A gearmotor hangs on the end of its output shaft, and something must stop it from turning round that shaft without forcing it sideways.

- Datum: the shaft's axis. The gearbox face has six M8 holes on a 115 mm circle, one of them straight ahead, and an 80 mm pilot recess that must stay open.
- A 16 mm pin on the hull stands 181 mm behind and 93 mm below the axis.
- A soft bush goes on that pin. It is 26 mm outside, with a 3 mm flange on the hull's side.
- Between the gearbox face and the nearest hull post there is 15 mm, flange included.
- Peak torque is 220 N·m, either way.
- It sits inside a sealed hull. 200 a year.

The pin is 203 mm from the axis, so 220 N·m becomes about 1,080 N at the bush. That is little enough for aluminium: a 10 mm 5052 plate, laser cut, with no bends or welds. With the bush's flange it takes 13 of the 15 mm.

A 140 mm disc carries the six 9 mm screw holes, and a 90 mm hole in its middle clears the pilot recess. From there a tapered arm runs to the pin. Where it leaves the disc it is about 54 mm wide and sees 1,080 x 133 = 144 N·m, or 30 MPa.

The eye is cut to 26 mm for the bush, with 9 mm of metal round it. The soft bush lets the gearmotor follow the shaft's small movements.

Inside the hull the bare alloy needs no coating; it is only tumbled to take off sharp edges.

CAD program (CadQuery, mm):

```python
"""Torque arm. About the output shaft's axis, with x ahead and y up. It is screwed to the gearbox, and holds it against turning by a soft bush on a pin of the hull."""

import math
import cadquery as cq

SPROCKET = (599, 308)
REAR_MOUNTS = [(-333, 213), (-147, 282), (20, 248)]
FRONT_MOUNTS = [(68, 338), (341, 243), (460, 274)]
STANDOFF_TAIL = 28
TUBE_W = 20
POST_SIDE = dict(zip(REAR_MOUNTS + FRONT_MOUNTS, (-1, 1, 1, -1, -1, -1)))
POST_X = {at: at[0] + side * (STANDOFF_TAIL + TUBE_W) / 2 for at, side in POST_SIDE.items()}
FRAME_X = sorted(set(POST_X.values()))
PILOT = 80
FLANGE_PCD = 115
GEAR_D = 136
TORQUE_ARM_T = 10
TORQUE_PIN_D = 16
TORQUE_BUSH = (26, 16, 3)
TORQUE_PIN = (FRAME_X[-1] - (TUBE_W + TORQUE_PIN_D) / 2, 215)
CLEAR = {3: 3.4, 4: 4.5, 5: 5.5, 6: 6.6, 8: 9, 10: 10.5, 16: 16.5}


def polar(centre, r, degrees):
    return (centre[0] + r * math.cos(math.radians(degrees)), centre[1] + r * math.sin(math.radians(degrees)))


BOLT_CIRCLE = [polar((0, 0), FLANGE_PCD / 2, 60 * k) for k in range(6)]


def wraps(circles):
    """Where a band that runs clockwise round the circles (x, y, r) meets each, and how far it wraps it, in degrees."""
    normals = [math.degrees(math.atan2(b[1] - a[1], b[0] - a[0]) + math.acos((a[2] - b[2]) / math.dist(a[:2], b[:2]))) for a, b in zip(circles, circles[1:] + circles[:1])]
    return [(normals[k - 1], (normals[k - 1] - normals[k]) % 360) for k in range(len(circles))]


def band(circles):
    """The area inside that band."""
    arcs = [
        [polar(circle, circle[2], start - sweep * k / 2) for k in range(3)]
        for circle, (start, sweep) in zip(circles, wraps(circles))
    ]
    outline = cq.Workplane("XY").moveTo(*arcs[-1][2])
    for start, middle, end in arcs:
        outline = outline.lineTo(*start).threePointArc(middle, end)
    return outline.close()


eye = (TORQUE_PIN[0] - SPROCKET[0], TORQUE_PIN[1] - SPROCKET[1])
result = (
    cq.Workplane("XY")
    .circle(GEAR_D / 2 + 2)
    .extrude(TORQUE_ARM_T)
    .union(band([(0, 0, 30), (*eye, 22)]).extrude(TORQUE_ARM_T))
)
for holes, d in (([(0, 0)], PILOT + 10), (BOLT_CIRCLE, CLEAR[8]), ([eye], TORQUE_BUSH[0])):
    result = result.cut(cq.Workplane("XY").pushPoints(holes).circle(d / 2).extrude(TORQUE_ARM_T))
```
